Two cargo hooks under a drone must open together. This shaft carries both and turns with them. Datum: the shaft's middle.

- The hooks are centred at ±110 mm. They are 8 mm thick and have 8 mm bores, with 2.5 mm cross holes for pins.
- Plain bushes of 8 mm bore, fixed in the frame, reach from ±114.8 to ±120.3 mm.
- Each hook pulls down with 180 N in flight and 900 N in a hard landing. The cross holes then lie within 7 degrees of level.
- Only one hook is driven. The shaft passes on about 1 N m to the other, through 70 degrees.
- It works unlubricated in rain and dust.

240 a year.

The hooks sit close beside their bushes, so the shaft is hardly bent: 900 N acts 7.6 mm from the bush's middle and makes 6.8 N m. On 8 mm that is about 150 MPa, even with a cross hole there, because the hole lies nearly level and so weakens the shaft near its neutral line.

I use stainless 303, which turns well and needs no coating that could wear off in the bushes. The rod is ground to 7.96 mm, for 0.04 mm of play.

It is 244 mm long and stands 1.7 mm out of each bush, so the bush is carried over its full length. The two 2.5 mm cross holes at ±110 mm are parallel, which keeps the hooks in step. There are no shoulders or grooves: the pinned hooks, between the bushes, keep the shaft from wandering. Chamfers of 0.5 mm lead it in.

The part in CadQuery (millimetres):

```python
"""Release shaft."""

import cadquery as cq

PIN_PLAY = 0.04
HOOK_Y = 110
SHAFT_D = 8
HOOK_PIN = (2.5, 16)
SHAFT_ENDS = (-122, 122)
SHAFT_HUBS = (HOOK_Y, -HOOK_Y)


def pierce(body, hubs, d, reach=6):
    """A hole through the shaft at each place."""
    pins = (
        cq.Workplane("YZ")
        .pushPoints([(0, z) for z in hubs])
        .circle(d / 2)
        .extrude(reach, both=True)
    )
    return body.cut(pins)


def shaft(ends, hubs):
    body = (
        cq.Workplane("XY", origin=(0, 0, ends[0]))
        .circle((SHAFT_D - PIN_PLAY) / 2)
        .extrude(ends[1] - ends[0])
        .edges("%CIRCLE")
        .chamfer(0.5)
    )
    return pierce(body, hubs, HOOK_PIN[0])


result = shaft(SHAFT_ENDS, SHAFT_HUBS)
```
